This is the left half of a desktop robot arm's box, 220 x 224 mm with 32 mm corners, and it carries the arm; 20 are needed a year. From the box's centre at table height, the deck's top is at z 46 and the other half begins at x 4. The arm turns about x −58, y −1 on a bearing 47.625 mm across and 4.762 thick, top at z 43.5, fitted from below, which brings 1.4 N m of tilt. Below it a servo cradle takes four M3 screws, 56 x 50 mm apart round (−47, −1), at z 35.75. Its rim, 47.4 mm across, reaches up into the bearing's seat to z 38.74 and holds the outer ring from below. A circuit board hangs at z 32 on four M3 screws, 58 x 64 mm apart round (−53, 72.5). Its micro USB plug comes through the rear wall, y 112, at x −65.5, z 24.5. A smaller board, 20 x 30 x 1.6 mm, slides in from the seam to (−6.3, 68), its underside at z 42.15, with one socket above the deck and one below. Leads with plugs 12.4 x 3.9 mm pass through the deck at (−89, 68), and cable ties 2.5 mm wide hold the arm's leads to the deck at (−55, 56) and (−64, 56). The floor's top is at z 12, with M3 screws at (−6, ±105.5) and (−103.5, ±62). The other half brings 9 mm posts with M3 threads at (14, ±36), down to z 37, and (14, ±105.5), down to z 16; its length may differ by 0.7 mm. Indoor use.

The deck has to hold a bearing stiffly, and everything else hangs from it. PLA, filament-printed deck down, gives a flat top and lets the posts grow upward. The four lugs and the strip of wall below the open corner start over air, so they need supports, which must come clean out of the cups.

- The deck is 3 mm and the walls 2.4 mm. That alone would flex under 1.4 N m, so ribs 2 mm thick and 9 mm deep run from beside the bearing to the walls.
- A 56 mm boss surrounds the bearing. The deck's opening is 44.5 mm, which leaves a lip about 1.5 mm wide over the outer ring, so the ring can't lift out. The seat is milled after printing to 0.03 mm of interference.
- Posts of 9 mm take M3 inserts for cradle, board and floor.
- Four lugs reach across the seam. One of the upper two has a round 9.2 mm cup, which locates the other half. Its twin has a slot 10 mm long, which only squares it, so the difference in length does not jam the joint.

The front corner is cut open above the floor, up to z 44.6, which leaves the deck only 1.4 mm thick there.

The part in CadQuery (millimetres):

```python
"""Shell left."""

import cadquery as cq

BOX_L, BOX_W, BOX_R = 220, 224, 32
DECK_Z, DECK_T, WALL = 46, 3, 2.4
FLOOR_Z, FLOOR_T = 8, 4
FLOOR_PLAY, BOX_HOLE = 0.4, 3.8  # room at the walls, and wide holes for M3: two prints of this length differ by up to 0.7
SEAM_X, SEAM_GAP = 4, 0.4
SKIRT_Z, SKIRT_X = 4, (-66, 78)
OPENING_X, OPENING_Y, OPENING_TOP, OPENING_R = -55, -97, 44.6, 4
DIMPLE_AT = (1, -10)
FLANGE_T, FLANGE_H, FLANGE_LEG = 3.5, 12, 8  # seam flanges
LUG_X, LUG_Y, LUG_Z, LUG_W, LUG_RIM, LUG_GRIP = 14, 36, 29, 13, 1.5, 8  # the left half's lugs under the right half's posts
POST_D, POST_Y, SIDE_POST = 9, 105.5, (103.5, 62)
CUP_D, CUP_L = POST_D + 0.2, POST_D + 1  # the lugs' cups: the front one round, the rear one a slot along the seam
LEFT_POSTS = [(x, s * y) for x, y in ((-6, POST_Y), (-SIDE_POST[0], SIDE_POST[1])) for s in (-1, 1)]
RIB_T, RIB_H, RIB_X, RIB_Y = 2, 9, -45, 33
USB_Z, USB_OPENING = 24.5, (13, 10)
LEAD_SLOT_AT, LEAD_SLOT = (-89, 68), (6, 14)  # behind the shoulder; lets a plug through the deck
BOARD_AT = (-53, 72.5, 32)
BOARD_PITCH = (58, 64)
NANO_X = 12.5
DECK_BOARD_AT = (-6.3, 68, 42.15)
DECK_BOARD_SIZE = (20, 30, 1.6)
DECK_PINS, UNDER_PINS = (7.5, 5), (0, -7.5)  # its sockets above and below the deck
RAIL_W, RAIL_LEDGE, PIN_ROOM = 2.2, 2, 1.25
SERVO_FLANGE = 13
PLUG_W = 12.4
WIRE_D = 1.3
TIE_W = 2.5
TIE_T = 1
TIE_BAR_T = 1.6
PLAY, LEAD_IN = 0.3, 0.4
INSERT_D = 4
INSERT_HOLE = 5.2
M3_GRIP = 4
YAW_BEARING = (38.1, 47.625, 4.762)  # four-point contact, 1 1/2 x 1 7/8 x 3/16 inch
SEAT_PRESS = 0.03  # interference of the seats; shoulders keep the bearings when the plastic creeps
YAW_SEAT = YAW_BEARING[1] - SEAT_PRESS
YAW_AT = (-58, -1)
YAW_SERVO_Z = 18.75
CRADLE_X = 11
CRADLE_PITCH = (56, 50)
HUB_TOP = 43.5
SEAT_BOSS, SEAT_BOSS_Z, SEAT_LIP = 56, 37.75, 44.5
DECK_TIES, DECK_TIE_Y = (-55, -64), 56
UNDER_DECK = DECK_Z - DECK_T
FLOOR_TOP = FLOOR_Z + FLOOR_T
CRADLE_Z = YAW_SERVO_Z + SERVO_FLANGE
CRADLE_POSTS = [(YAW_AT[0] + CRADLE_X + a * CRADLE_PITCH[0] / 2, YAW_AT[1] + b * CRADLE_PITCH[1] / 2) for a in (-1, 1) for b in (-1, 1)]
BOARD_HOLES = [(a * BOARD_PITCH[0] / 2, b * BOARD_PITCH[1] / 2) for a in (-1, 1) for b in (-1, 1)]
BOARD_POSTS = [(BOARD_AT[0] + x, BOARD_AT[1] + y) for x, y in BOARD_HOLES]
HIGH_LUGS, LOW_LUGS = [[(LUG_X, s * y) for s in (-1, 1)] for y in (LUG_Y, POST_Y)]
DECK_BOARD_TOP = DECK_BOARD_AT[2] + DECK_BOARD_SIZE[2]


def turned(*outline):
    """A solid of revolution about z from (radius, z) corners."""
    return cq.Workplane("XZ").polyline(outline).close().revolve(360, (0, 0, 0), (0, 1, 0))


def insert_hole():
    """For a heat-set insert, from z = 0 upward."""
    return turned((0, 0), (INSERT_D / 2 + 0.3, 0), (INSERT_D / 2, 0.3), (INSERT_D / 2, INSERT_HOLE), (0, INSERT_HOLE))


def tie_bar(leads):
    """The width of the bar under a tie: leads lie side by side, their wires two by two."""
    return 2 * WIRE_D * leads + 0.2


def tie_way(leads):
    """A U-shaped tunnel under z = 0, for a cable tie along x."""
    gap = TIE_T + 2 * PLAY
    reach = TIE_W / 2 + PLAY
    bar = cq.Workplane("XZ").center(0, -TIE_BAR_T / 2).rect(tie_bar(leads), TIE_BAR_T).extrude(reach, both=True)
    return (
        cq.Workplane("XZ")
        .center(0, -(TIE_BAR_T + gap) / 2)
        .rect(tie_bar(leads) + 2 * gap, TIE_BAR_T + gap)
        .extrude(reach, both=True)
        .edges("|Y and <Z")
        .fillet(gap)
        .cut(bar)
    )


def box_block(top, inset=0.0):
    return (
        cq.Workplane(origin=(0, 0, FLOOR_Z))
        .rect(BOX_L - 2 * inset, BOX_W - 2 * inset)
        .extrude(top - FLOOR_Z)
        .edges("|Z")
        .fillet(BOX_R - inset)
    )


def lengthwise(half):
    """A half of the box turned 90 degrees about z, so that its long side lies along x: the brief's (x, y) becomes (-y, x). The deck stays up; turn it over to print."""
    return half.rotate((0, 0, 0), (0, 0, 1), 90)


def shell(*posts):
    """Deck and walls on one side of the seam, with its flange, and posts from the deck down to their heights: (places, z)."""
    skirts = (
        cq.Workplane(origin=(0, 0, SKIRT_Z))
        .pushPoints([(sum(SKIRT_X) / 2, s * (BOX_W - WALL) / 2) for s in (-1, 1)])
        .rect(SKIRT_X[1] - SKIRT_X[0], WALL)
        .extrude(FLOOR_Z - SKIRT_Z)
    )
    far_side = cq.Workplane(origin=(SEAM_X - SEAM_GAP / 2, 0, 0)).box(BOX_L, BOX_W + 2, DECK_Z + 1, centered=(False, True, False))
    half = (
        box_block(DECK_Z)
        .cut(box_block(UNDER_DECK, WALL))
        .union(skirts)
        .cut(far_side)
        .faces(">Z")
        .edges()
        .chamfer(0.3)
    )
    window = (
        cq.Workplane("YZ", origin=(SEAM_X, 0, FLOOR_TOP))
        .rect(BOX_W - 2 * WALL - 2 * FLANGE_LEG, 2 * (UNDER_DECK - FLANGE_H - FLOOR_TOP))
        .extrude(-FLANGE_T)
        .edges("|X")
        .fillet(5)
    )
    flange = (
        cq.Workplane("YZ", origin=(SEAM_X, 0, (UNDER_DECK + FLOOR_TOP) / 2))
        .rect(BOX_W - 2 * WALL, UNDER_DECK - FLOOR_TOP)
        .extrude(-FLANGE_T)
        .cut(window)
    )
    half = half.union(flange)
    for places, z in posts:
        half = half.union(cq.Workplane(origin=(0, 0, z)).pushPoints(places).circle(POST_D / 2).extrude(UNDER_DECK - z))
        for x, y in places:
            half = half.cut(insert_hole().translate((x, y, z)))
    return half


def lug(width, height):
    """From the left flange, across the seam, to a screw at the origin."""
    reach = LUG_X - SEAM_X + FLANGE_T
    return (
        cq.Workplane()
        .moveTo(-reach, -width / 2)
        .lineTo(0, -width / 2)
        .threePointArc((width / 2, 0), (0, width / 2))
        .lineTo(-reach, width / 2)
        .close()
        .moveTo(0, 0)
        .circle(BOX_HOLE / 2)
        .extrude(height)
    )


def deck_board_way():
    """The deck board slides in from the seam on two sloping ledges, and the right half shuts it in."""
    x, y, z = DECK_BOARD_AT
    half, length = DECK_BOARD_SIZE[1] / 2 + PLAY, SEAM_X - x + DECK_BOARD_SIZE[0] / 2 + PLAY
    side = [(half, DECK_BOARD_TOP), (half, z + 0.1), (half - RAIL_LEDGE, z + 0.1 - RAIL_LEDGE), (half - RAIL_LEDGE, UNDER_DECK - FLANGE_H)]
    way = (
        cq.Workplane("YZ", origin=(SEAM_X, 0, 0))
        .polyline([(y - across, high) for across, high in side] + [(y + across, high) for across, high in side[::-1]])
        .close()
        .extrude(-length)
    )
    # room for the lower socket's pins
    pins = cq.Workplane(origin=(SEAM_X - (length - 3) / 2, y + UNDER_PINS[1], DECK_BOARD_TOP)).rect(length - 3, 3).extrude(PIN_ROOM)
    # a window for the upper socket, with a ramp for its lead
    window = (
        cq.Workplane("XZ", origin=(0, y + DECK_PINS[1], 0))
        .polyline([(SEAM_X, DECK_BOARD_TOP), (SEAM_X, DECK_Z), (SEAM_X - length - 1, DECK_Z), (SEAM_X - length + 2, DECK_BOARD_TOP)])
        .close()
        .extrude(PLUG_W / 2 + PLAY, both=True)
    )
    return way.union(pins).union(window)


left = shell((LEFT_POSTS, FLOOR_TOP), (CRADLE_POSTS, CRADLE_Z + M3_GRIP), (BOARD_POSTS, BOARD_AT[2]))

# ribs that take the arm's moment to the walls
for s in (-1, 1):
    left = left.union(
        cq.Workplane(origin=((SEAM_X - FLANGE_T + WALL - BOX_L / 2) / 2, YAW_AT[1] + s * RIB_Y, UNDER_DECK))
        .rect(BOX_L / 2 - WALL + SEAM_X - FLANGE_T, RIB_T)
        .extrude(-RIB_H)
    )
    left = left.union(
        cq.Workplane(origin=(RIB_X, (YAW_AT[1] + s * (RIB_Y + BOX_W / 2 - WALL)) / 2, UNDER_DECK))
        .rect(RIB_T, BOX_W / 2 - WALL - RIB_Y - s * YAW_AT[1])
        .extrude(-RIB_H)
    )

opening = (
    cq.Workplane("XZ", origin=(0, OPENING_Y, 0))
    .moveTo(OPENING_X - BOX_L / 2, FLOOR_TOP)
    .lineTo(OPENING_X - OPENING_R, FLOOR_TOP)
    .tangentArcPoint((OPENING_X, FLOOR_TOP + OPENING_R), relative=False)
    .lineTo(OPENING_X, OPENING_TOP)
    .lineTo(OPENING_X - BOX_L / 2, OPENING_TOP)
    .close()
    .extrude(BOX_R)
)
left = left.cut(opening)

# the yaw bearing's seat, under a lip of the deck
seat, lip = YAW_SEAT / 2, SEAT_LIP / 2
boss = cq.Workplane(origin=(*YAW_AT, SEAT_BOSS_Z)).circle(SEAT_BOSS / 2).extrude(UNDER_DECK - SEAT_BOSS_Z)
bore = turned((0, SEAT_BOSS_Z), (seat + LEAD_IN, SEAT_BOSS_Z), (seat, SEAT_BOSS_Z + LEAD_IN), (seat, HUB_TOP), (lip, HUB_TOP), (lip, DECK_Z), (0, DECK_Z))
left = left.union(boss).cut(bore.translate((*YAW_AT, 0)))

for x, y in HIGH_LUGS:
    left = left.union(lug(LUG_W, LUG_GRIP + LUG_RIM).translate((x, y, LUG_Z)))

# cups for the right half's posts: the round one locates it, the slot squares it
cups = (
    cq.Workplane(origin=(0, 0, LUG_Z + LUG_GRIP))
    .moveTo(*HIGH_LUGS[0])
    .circle(CUP_D / 2)
    .moveTo(*HIGH_LUGS[1])
    .slot2D(CUP_L, CUP_D, 90)
    .extrude(LUG_RIM)
)
lug_top = LUG_Z + LUG_GRIP + LUG_RIM
cup_rims = cq.selectors.BoxSelector(
    (LUG_X - CUP_D / 2 - 0.5, -LUG_Y - CUP_L, lug_top - 0.1),
    (LUG_X + CUP_D / 2 + 0.5, LUG_Y + CUP_L, lug_top + 0.1),
    boundingbox=True,
)
left = left.cut(cups).edges(cup_rims).chamfer(LEAD_IN)

# these lie between the right floor and its posts
for x, y in LOW_LUGS:
    left = left.union(lug(BOX_W - 2 * (WALL + FLOOR_PLAY + POST_Y), LUG_GRIP - FLOOR_T).translate((x, y, FLOOR_TOP)))

# the deck board's rails
rails_l = DECK_BOARD_SIZE[0] + RAIL_W + PLAY
rails = (
    cq.Workplane(origin=(SEAM_X - SEAM_GAP / 2 - rails_l / 2, DECK_BOARD_AT[1], UNDER_DECK))
    .rect(rails_l, DECK_BOARD_SIZE[1] + 2 * (RAIL_W + PLAY))
    .extrude(-DECK_T)
)
left = left.union(rails).cut(deck_board_way())

# a pad under the ties' tunnels
left = left.union(cq.Workplane(origin=(sum(DECK_TIES) / 2, DECK_TIE_Y, UNDER_DECK)).rect(24, 8).extrude(-2))
for leads, x in enumerate(DECK_TIES, 1):
    left = left.cut(tie_way(leads).translate((x, DECK_TIE_Y, DECK_Z)))

lead_slot = cq.Workplane(origin=(*LEAD_SLOT_AT, DECK_Z)).rect(*LEAD_SLOT).extrude(-DECK_T).edges("|Z").fillet(1.5)
dimple = cq.Workplane(origin=(*DIMPLE_AT, DECK_Z)).slot2D(4, 2.5).extrude(-0.6)
# for a micro USB plug
usb = (
    cq.Workplane("XZ", origin=(BOARD_AT[0] - NANO_X, BOX_W / 2, USB_Z))
    .rect(*USB_OPENING)
    .extrude(WALL)
    .edges("|Y")
    .fillet(2)
)
left = left.cut(lead_slot).cut(dimple).cut(usb)

result = lengthwise(left)
```
